- Black front frame of a toy drone's camera pod. It should look like three cameras, though only the lower one is real.
- Datum: tilt axis on the centreline; x across, y up, seen from the front, mm.
- It lies in a recess 1.05 deep, on a clear sheet glued behind it. The recess is the pod's outline moved in by 0.9; that outline runs through (±11.1, -9.7), (±11.6, 2.2), (±14.3, 11.5) and (±10.8, 15.6).
- Real lens: 7 mm across, at (0, -3.2). Two moulded imitation lenses, 7.6 across, are at (±7.3, 9).
- It carries no load, but takes knocks in a crash.
- One per drone, 200,000 a year.

This is a flat frame with three openings. At 200,000 a year I mould it in black ABS, which needs no paint.

Thickness follows the recess, 1.05 mm, so the front ends flush and no edge stands out to catch in a crash. The outline is the pod's moved in by 1 mm, which leaves 0.1 mm all round for fitting by hand.

The lower opening is 18.4 mm wide and reaches from 7.7 mm below the axis to a blunt peak above it, at least 1 mm clear of the 7 mm lens. The two upper openings follow the slanting sides of the pod, so the rim stays close to 1 mm wide. A 2.1 mm bar parts them, and a bar about 3.3 mm wide, bent to a shallow peak, separates them from the real camera. These bars tie the thin rim together and give the glue nearly half of its area, about 78 of 177 mm²; the rim gives the rest.

The part in FreeCAD (millimetres):

```python
"""Camera face."""

import math
import FreeCAD as App
import Part
from FreeCAD import Vector

FACE = [(11.1, -9.7, 1.5), (11.6, 2.2, 2), (14.3, 11.5, 0.8), (10.8, 15.6, 0.8)]
MASK_THICK = 1.05
UPPER_PANE = [(1.05, 6.9, 0.3), (9.8, 3.9, 0.3), (12.1, 11.2, 0.3), (10.2, 13.4, 0.3), (1.05, 13.4, 0.3)]
LOWER_PANE = [(9.2, -7.7, 1), (9.2, 0.5, 1), (0, 3.8, 0.5)]


def both(half):
    return [*half, *[(-x, y, r) for x, y, r in reversed(half) if x]]


def inset(outline, by):
    """The outline with its sides moved inward by one distance."""
    corners, moved = [Vector(x, y, 0) for x, y, r in outline], []
    for k, here in enumerate(corners):
        a = (here - corners[k - 1]).normalize()
        b = (corners[(k + 1) % len(corners)] - here).normalize()
        turn = a.cross(b).z
        point = here + (b - a) * (by / turn)
        r = outline[k][2]
        moved.append((point.x, point.y, max(r - math.copysign(1, turn) * by, 0.2)))
    return moved


def contour(outline, z=0):
    """The outline as a wire with its corners rounded."""
    corners, runs, edges = [Vector(x, y, z) for x, y, r in outline], [], []
    for k, here in enumerate(corners):
        r = outline[k][2]
        a = (corners[k - 1] - here).normalize()
        b = (corners[(k + 1) % len(corners)] - here).normalize()
        half = a.getAngle(b) / 2
        middle = (a + b).normalize()
        runs.append([
            here + a * (r / math.tan(half)),
            here + middle * (r / math.sin(half) - r),
            here + b * (r / math.tan(half)),
        ])
    for run, following in zip(runs, runs[1:] + runs[:1]):
        edges.append(Part.Arc(*run).toShape())
        edges.append(Part.LineSegment(run[-1], following[0]).toShape())
    return Part.Wire(edges)


def prism(outline, z0, z1):
    """The outline at z0 drawn out to z1."""
    return Part.Face(contour(outline, z0)).extrude(Vector(0, 0, z1 - z0))


def pair(solid):
    return [solid, solid.mirror(Vector(0, 0, 0), Vector(1, 0, 0))]


def face_outline(by):
    return inset(both(FACE), by)


mask = prism(face_outline(1), 0, MASK_THICK)
mask = mask.cut([*pair(prism(UPPER_PANE, -1, 2)), prism(both(LOWER_PANE), -1, 2)])

result = mask
Part.show(result)
```
